- Cover for the alternator on a mower's deck: keeps fingers, twigs and rain off it, and lets cooling air through.
- Distances from machine centre (x), rear face (y) and ground (z), in mm:
  - supporting bridge: flat side faces at x = ±165, top at z = 320, with M6 threads in both sides at y = 515 and 630, z = 293;
  - alternator: upright on the bridge at y = 555, 124 across; it slides 10 either way to tighten its belt; terminals reach z = 462;
  - engine: begins at y = 664 above z = 490, and at y = 685 below that, where it is 240 wide.
- Two 8 mm leads: one comes in from behind at about x = 40, z = 445; the other leaves at the front for the engine, at about x = -60, z = 454.
- Must lift off upward for belt work.
- Engine vibration, chaff, rain.
- 150 a year.

The cover can be a saddle: a top and two sides that straddle the bridge. I fold it from 2 mm DC01 sheet, 330 mm wide inside to match the bridge's faces, with four 7 mm holes for M6 bolts. The extra clearance lets the folded sides find the threads.

The top lies at 484 mm, which leaves 20 mm over the terminals. In length it runs from 470 to 660 mm. That covers the alternator at both ends of its slide and stops 4 mm short of the engine.

At the rear, a 24 mm lip stiffens the edge and sheds rain; one lead passes below it. Each side has seven upright slots, 70 × 8 mm, for air.

A 2 mm wall closes each end, welded in between the sides and flush with their edges. Without the walls, fingers and twigs would reach the alternator: below the lip the back would be open, 140 mm high and 330 mm wide, and at the front a gap of 45 mm would be left on either side of the engine. Each wall has eleven slots like those in the sides, and a notch for its lead, 12 mm wide and open below, so that the cover still lifts off. Rubber edging, 2 mm thick, keeps the notch from chafing the lead, and narrows it to 8 mm. A fingertip can reach almost 20 mm through an 8 mm slot, and the alternator, slid back, comes within 8 mm of the rear wall's outer face; so the slots and the notch in that wall lie at least 40 mm from its middle, where the alternator's round side is 22 mm away or more. I ask the wiring's designer to lay each lead 6 mm further out, to meet the notches at x = 46 and x = -66.

The front wall ends at z = 322, 2 mm above the bridge. The rear wall stands 3 mm behind the bridge, whose top edge is rounded there: at z = 322 it would leave a gap of 7 mm, right at the alternator's foot. So it reaches down to z = 316, which leaves 4 mm, too little for a fingertip.

The lip is folded first and the sides after it, with gaps at the corners so that the folds don't meet. The walls are welded in after that, with their upper corners cut off to clear the bends. Powder coat protects the sheet.

The part in CadQuery (millimetres):

```python
"""Alternator hood."""

import cadquery as cq

CLEAR = {4: 4.5, 5: 5.5, 6: 6.6, 8: 9, 10: 11, 12: 13.5}  # clearance holes, ISO 273 medium
BEND_R = {2: 2, 3: 4, 4: 5}  # inside bend radius for each thickness
SKIN = 2
ENGINE_Z = 320
BRIDGE_HALF = 165
CANOPY_Y, CANOPY_TOP, CANOPY_LIP, CANOPY_BOLT_Y, CANOPY_BOLT_Z = (470, 660), 484, 24, (515, 630), 293
WALL_FOOT, WALL_SLOT_X = (316, 322), (46, 66, 86, 106, 126, 146)  # rear and front wall: lower edges; slots on both sides of the middle, out of a finger's reach of the alternator
LEADS, NOTCH = ((46, 445), (-66, 454)), 12  # where a lead passes each wall; the notch takes 2 of rubber edging all round


def block(width, y, z, edges, radius):
    """A block across the middle, between two y and two z, with the chosen edges rounded."""
    return (
        cq.Workplane("XY", origin=(0, y[0], z[0]))
        .box(width, y[1] - y[0], z[1] - z[0], centered=(True, False, False))
        .edges(edges)
        .fillet(radius)
    )


half, corner, low = BRIDGE_HALF + SKIN, SKIN + BEND_R[SKIN], CANOPY_BOLT_Z - 12
(rear, front), start = CANOPY_Y, CANOPY_Y[0] + corner + 1
top = CANOPY_TOP - SKIN

# top and sides
hood = block(2 * half, (start, front), (low, CANOPY_TOP), "|Y and >Z", corner).cut(
    block(2 * BRIDGE_HALF, (start, front), (low, top), "|Y and >Z", BEND_R[SKIN])
)

# top and rear lip
lip_width, lip_low = 2 * (half - corner - 1), CANOPY_TOP - CANOPY_LIP
lip = block(lip_width, (rear, front), (lip_low, CANOPY_TOP), "|X and <Y and >Z", corner).cut(
    block(lip_width, (rear + SKIN, front), (lip_low, top), "|X and <Y and >Z", BEND_R[SKIN])
)
hood = hood.union(lip)

bolt_holes = (
    cq.Workplane("YZ")
    .pushPoints([(y, CANOPY_BOLT_Z) for y in CANOPY_BOLT_Y])
    .circle((CLEAR[6] + 0.4) / 2)
    .extrude(half, both=True)
)
side_slots = (
    cq.Workplane("YZ", origin=(0, (start + front) / 2, ENGINE_Z + 55))
    .rarray(20, 1, 7, 1)
    .slot2D(70, 8, 90)  # cooling slots
    .extrude(half, both=True)
)
hood = hood.cut(bolt_holes).cut(side_slots)

for y, foot, (x, z) in zip((start + SKIN, front), WALL_FOOT, LEADS):  # end walls, their upper corners clear of the bends
    plane = cq.Workplane("XZ", origin=(0, y, 0))
    wall = (
        plane.polyline([
            (-BRIDGE_HALF, foot),
            (BRIDGE_HALF, foot),
            (BRIDGE_HALF, top - corner),
            (BRIDGE_HALF - corner, top),
            (corner - BRIDGE_HALF, top),
            (-BRIDGE_HALF, top - corner),
        ])
        .close()
        .extrude(SKIN)
    )
    slots = (
        plane.pushPoints([(s * u, ENGINE_Z + 55) for s in (-1, 1) for u in WALL_SLOT_X])
        .slot2D(70, 8, 90)  # cooling slots; one falls within the notch
        .extrude(SKIN)
    )
    notch = (
        plane.center(x, foot)
        .slot2D(2 * (z + NOTCH / 2 - foot), NOTCH, 90)  # notch for the lead, open below
        .extrude(SKIN)
    )
    hood = hood.union(wall.cut(slots).cut(notch))

result = hood
```
